The hub joins a brush disc to its drive shaft. Zero is the top of the disc's plate, up positive.

The shaft is 16 mm across and ends at -3. At +22 it steps out to 20 mm, and the hub must be pulled up against that step by an M6 screw and a 25 mm plate from below. A 5 mm key, 16 mm long and centred at +10, stands 2 mm out of the shaft. A fixed seal housing begins at +24.

The disc's plate is 4 mm thick, with a 30 mm centre hole and four 6.6 mm holes on a 56 mm circle. It must come off from below with M6 screws when the brush is worn.

Torque reaches 16.1 N m, and a brush that touches at one edge adds a tilting moment of 25 N m. It is wet all day. 80 a year.

Everything here is round except the keyway, so the hub is turned from 6061-T6, broached, and anodised against the wash water.

The key decides whether aluminium is enough. 16.1 N m at a radius of 8 mm is 2.0 kN, and the key bears on 2 x 11 mm: 91 MPa, about a third of the alloy's yield. The boss is 34 mm across, which leaves 6.7 mm over the keyway, and 22 mm high, to meet the shaft's step.

The flange is 76 mm across and 12 mm thick, so each M6 has 12 mm of thread and 7 mm of metal outside it. The tilting moment loads a screw with about 25 / 0.056 = 450 N.

A spigot of 29.7 mm centres the plate. It reaches down to -3.5, half a millimetre past the shaft's end, so the cap below presses on the hub and draws it tight.

CAD program (FreeCAD, mm):

```python
"""Hub."""

import math
import FreeCAD as App
import Part
from FreeCAD import Vector

SPOKES = 4
HUB_D, HUB_T, HUB_BOSS_D, HUB_H = 76, 12, 34, 22
HUB_SPIGOT_D, HUB_SPIGOT_H, HUB_SPIGOT_PLAY, HUB_PCD, HUB_BORE = 30, 3.5, 0.3, 56, 16
HUB_KEY = (5, 16)
KEY_IN_HUB = {4: 1.8, 5: 2.3}


def polar(radius, angle):
    return radius * math.cos(math.radians(angle)), radius * math.sin(math.radians(angle))


def bolt_circle(diameter, count, start=0):
    return [polar(diameter / 2, start + 360 / count * k) for k in range(count)]


def chamfered(corners):
    """The points of an outline whose corners are (r, z), or (r, z, chamfer)."""
    points = []
    for k, (r, z, *edge) in enumerate(corners):
        if not edge:
            points.append((r, z))
            continue
        for other in (corners[k - 1], corners[(k + 1) % len(corners)]):
            share = edge[0] / math.dist((r, z), other[:2])
            points.append((r + (other[0] - r) * share, z + (other[1] - z) * share))
    return points


def half_section(corners):
    """The half section of a round piece, ready to revolve."""
    points = [Vector(r, 0, z) for r, z in chamfered(corners)]
    return Part.Face(Part.makePolygon(points + [points[0]]))


def hub_keyway(bore, key):
    """The broached keyway of a hub, on +x."""
    return Part.makeBox(bore / 2 + KEY_IN_HUB[key[0]], key[0], 2 * HUB_H, Vector(0, -key[0] / 2, -HUB_H))


HUB_OUTSIDE = [((HUB_SPIGOT_D - HUB_SPIGOT_PLAY) / 2, -HUB_SPIGOT_H, 0.5), ((HUB_SPIGOT_D - HUB_SPIGOT_PLAY) / 2, 0), (HUB_D / 2, 0), (HUB_D / 2, HUB_T, 1), (HUB_BOSS_D / 2, HUB_T), (HUB_BOSS_D / 2, HUB_H, 1)]

section = half_section(HUB_OUTSIDE + [(HUB_BORE / 2, HUB_H, 0.5), (HUB_BORE / 2, -HUB_SPIGOT_H)])
hub = section.revolve(Vector(0, 0, 0), Vector(0, 0, 1), 360)
hub = hub.cut(hub_keyway(HUB_BORE, HUB_KEY))
for x, y in bolt_circle(HUB_PCD, SPOKES):
    hub = hub.cut(Part.makeCylinder(3, HUB_T + 2, Vector(x, y, -1)))

result = hub
Part.show(result)
```
